An outdoor 240 V load center has a neutral bar on each side of its branch breakers, but only the right bar carries the supply's neutral lug. This part brings the left bar's current across at the foot.

Datum: midway between the bars, on the line of their end screws, level with their top faces.

- Bars: tinned aluminium, 14 mm wide, centred at x = ±93 mm, each with a tapped 1/4-20 hole on the line; they end 12 mm below it
- Insulating pan: two bosses at x = ±75 mm on the line, flush with the bars, for 4.8 mm tapping screws; the part must tie the bars' lower ends to them
- Current: up to 225 A if the left bar returns everything; 10 kA in a fault
- Room between insulating walls: 202.8 mm long, 13.4 mm below the line, 16.9 mm above
- Damp air, no direct rain
- 10,000 a year

Both bars and both bosses end at one level, so a flat strap does the job, pierced and blanked in one die.

I allow 2.35 A/mm² in aluminium. A 25 x 4 mm section gives 225 / 100 = 2.25 A/mm², and 25 mm fits between the walls. Copper would carry the current in less section, but there is room for the cheaper metal. I use 6101-T6, a conductor alloy, and tin it because bare aluminium grows an oxide film that spoils bolted contacts.

At 202 mm long, the strap covers the full width of both bars and passes their outer edges by 1 mm.

The 7 mm holes take the 1/4 in screws and the 5.6 mm holes the tapping screws, with some play for the moulded bosses. Each 5.6 mm hole leaves (25 - 5.6) x 4 = 78 mm², or 2.9 A/mm² over a short neck. That is above my allowance, so temperature rise must be tested. The 7 mm holes leave less, but there the strap already lies on the bar and current is crossing over.

CAD program (CadQuery, mm):

```python
"""Tie strap."""

import cadquery as cq

NO10_CLEAR = 5.6
QUARTER_CLEAR = 7
NEUTRAL_X = 93
LINK_T, TIE_L, TIE_W, TIE_Z = 4, 202, 25, 70
TIE_FIXINGS = [(x, TIE_Z) for x in (-75, 75)]

result = (
    cq.Workplane("XY")
    .box(TIE_L, TIE_W, LINK_T, centered=(True, True, False))
    .edges("|Z")
    .fillet(LINK_T / 2)
    .faces(">Z")
    .workplane(origin=(0, 0, LINK_T))
    .rarray(2 * NEUTRAL_X, 1, 2, 1)
    .hole(QUARTER_CLEAR)
    .faces(">Z")
    .workplane(origin=(0, 0, LINK_T))
    .pushPoints([(x, 0) for x, _ in TIE_FIXINGS])
    .hole(NO10_CLEAR)
)
```
